- Job: hold the driven end of a 20 mm ball screw in a linear module and take all its thrust.
- Datum: the housing floor and the screw axis, 36 mm above it.
- Floor: four M5 threads, 44 mm across by 16 mm along; two 5 mm dowels, 44 mm apart midway between them, 6 mm proud.
- Bearings: a matched pair, 32 mm outside and 18 mm wide together, put in from the drive side. A cap clamps them with M4 screws on 27 × 31 mm centres; the rings must stand slightly proud.
- Opposite side: a urethane stop ring, 34 mm outside, 22 mm bore, 16 mm long, 12 mm of it proud.
- Room: guide blocks pass 31 mm either side of the axis, and a carriage passes 60 mm above the floor.
- Load: 3.08 kN peak along the screw.
- Indoors, lightly greased. 60 a year.

The bearing seat must be parallel to the floor and on the screw's line, so I mill the block from solid 6061 and bore it. It is 58 mm wide and 58 high, which leaves 2 mm to the guide blocks on each side and 2 mm under the carriage.

The 30 mm length is a stack. The bearing seat is 17.4 mm deep. Each ring of a matched pair may be up to 0.25 mm narrow: in a 17.7 mm seat the narrowest pair, 17.5 mm, would lie 0.2 mm below the face and slide under thrust. At 17.4 mm every pair stands 0.1 to 0.6 mm proud and the cap clamps it. The screw's shoulder rests on the pair at that depth, so I ask the screw's designer to set it 17.4 mm behind this face. The stop ring's recess is 4 mm deep and bored to 33.2 mm for a press fit. Between them stays an 8.6 mm web with a 26 mm hole. Thrust presses on its shoulder at 3,080 N / 273 mm² = 11 MPa.

Four long M5 screws go down from counterbores in the top. Reamed holes on the two dowels fix the position; in shear the dowels alone would see 78 MPa.

The part in build123d (millimetres):

```python
"""Fixed block. x runs from the drive side's face; z = 0 lies 10 mm below the housing floor, so the screw's axis is at z = 46."""

import math
from collections import namedtuple
from build123d import *

PITCH = {3: 0.5, 4: 0.7, 5: 0.8, 6: 1.0, 8: 1.25, 12: 1.75}
TAP_DRILL = {3: 2.5, 4: 3.3, 5: 4.2, 6: 5.0, 8: 6.8, 12: 10.2}
CLEARANCE = {3: 3.4, 4: 4.5, 5: 5.5, 6: 6.6, 8: 9.0, 12: 13.5}
COUNTERBORE = {4: 7.5, 5: 9.5, 6: 11.0, 8: 18.0, 12: 20.0}
SUNK_HEAD = 6.72  # ISO 10642 M3
RECESS = 6.5
LEAD_IN, DRILL_POINT = 0.5, 140
FITTED_PLAY = 0.2  # round a bolt that works in shear
DOWEL_SLIP = 5.03
REAM_UNDER = 0.2
SHORT_DOWEL = 12
FLOOR_DOWEL_DEPTH = 6
PX = (1, 0, 0)
NX = (-1, 0, 0)
PZ = (0, 0, 1)
NZ = (0, 0, -1)
Holes = namedtuple("Holes", "kind size points way depth blind recess", defaults=(False, RECESS))


def grid(xs, ys, zs):
    xs, ys, zs = ([v] if isinstance(v, (int, float)) else v for v in (xs, ys, zs))
    return [(x, y, z) for x in xs for y in ys for z in zs]


def pair(half, about=0):
    return [about - half, about + half]


SCREW_Z = 46
FLOOR = 10
BEARING_D, BEARING_W = 32, 9  # each 7002 of the matched pair
SUPPORT_WIDTH, SUPPORT_TOP, SUPPORT_BORE, SUPPORT_SCREW_Y = 58, 68, 26, 22
SUPPORT_LENGTH = 30
CAP_NIP = 0.6  # a full-width pair stands this proud, and the narrowest 0.1, so the cap always clamps it
FIXED_SEAT = 2 * BEARING_W - CAP_NIP
CAP_SCREWS = (27, 31)
BUFFER_SEAT_D = 33.2
BUFFER_SEAT = 4
LOW, HIGH = (Align.CENTER, Align.CENTER, Align.MIN), (Align.CENTER, Align.CENTER, Align.MAX)


def facing(point, way):
    """A place at point whose -z is the given way."""
    return Plane(point, z_dir=-Vector(way)).location


def block(xs, ys, zs, mode=Mode.ADD):
    with Locations(tuple(sum(v) / 2 for v in (xs, ys, zs))):
        Box(*(abs(v[1] - v[0]) for v in (xs, ys, zs)), mode=mode)


def rod(point, way, d, length, mode=Mode.ADD):
    with Locations(Plane(point, z_dir=way).location):
        Cylinder(d / 2, length, align=LOW, mode=mode)


def seat(point, way, d, depth):
    """A bored seat with its lead-in."""
    with Locations(facing(point, way)):
        Cylinder(d / 2, depth, align=HIGH, mode=Mode.SUBTRACT)
        Cone(d / 2, d / 2 + LEAD_IN, LEAD_IN, align=HIGH, mode=Mode.SUBTRACT)


def diameter(h):
    return CLEARANCE[h.size] if h.kind in ("clear", "counterbore", "countersink") else h.size + FITTED_PLAY * (h.kind == "fitted")


def drill(*sets):
    for h in sets:
        with Locations(*(facing(p, h.way) for p in h.points)):
            d = diameter(h)
            Cylinder(d / 2, h.depth, align=HIGH, mode=Mode.SUBTRACT)
            if h.kind == "tap" and h.blind:
                Cylinder(TAP_DRILL[h.size] / 2, h.depth + 3 * PITCH[h.size], align=HIGH, mode=Mode.SUBTRACT)
            if h.kind in ("plain", "ream") and h.blind:
                r, deep = ((d - REAM_UNDER) / 2, h.depth + 1) if h.kind == "ream" else (d / 2, h.depth)
                Cylinder(r, deep, align=HIGH, mode=Mode.SUBTRACT)
                with Locations((0, 0, -deep)):
                    Cone(0, r, r / math.tan(math.radians(DRILL_POINT / 2)), align=HIGH, mode=Mode.SUBTRACT)
            if h.kind in ("counterbore", "fitted"):
                Cylinder(COUNTERBORE[h.size] / 2, h.recess, align=HIGH, mode=Mode.SUBTRACT)
            if h.kind == "countersink":
                Cone(d / 2, SUNK_HEAD / 2, (SUNK_HEAD - d) / 2, align=HIGH, mode=Mode.SUBTRACT)


SUPPORT_SCREW_XS = pair(8, SUPPORT_LENGTH / 2)
SUPPORT_SCREWS = Holes("counterbore", 5, grid(SUPPORT_SCREW_XS, pair(SUPPORT_SCREW_Y), SUPPORT_TOP), NZ, SUPPORT_TOP - FLOOR)


def cap_threads(x, way):
    return Holes("tap", 4, grid(x, pair(CAP_SCREWS[0] / 2), pair(CAP_SCREWS[1] / 2, SCREW_Z)), way, 10, True)


SUPPORT_DOWELS = Holes("ream", DOWEL_SLIP, grid(SUPPORT_LENGTH / 2, pair(SUPPORT_SCREW_Y), FLOOR), PZ, SHORT_DOWEL - FLOOR_DOWEL_DEPTH + 1, True)
FIXED_HOLES = [SUPPORT_SCREWS, SUPPORT_DOWELS, cap_threads(0, PX)]

with BuildPart() as support:
    block((0, SUPPORT_LENGTH), pair(SUPPORT_WIDTH / 2), (FLOOR, SUPPORT_TOP))
    rod((0, 0, SCREW_Z), PX, SUPPORT_BORE, SUPPORT_LENGTH, Mode.SUBTRACT)
    seat((0, 0, SCREW_Z), PX, BEARING_D, FIXED_SEAT)
    seat((SUPPORT_LENGTH, 0, SCREW_Z), NX, BUFFER_SEAT_D, BUFFER_SEAT)
    drill(*FIXED_HOLES)

result = support.part
```
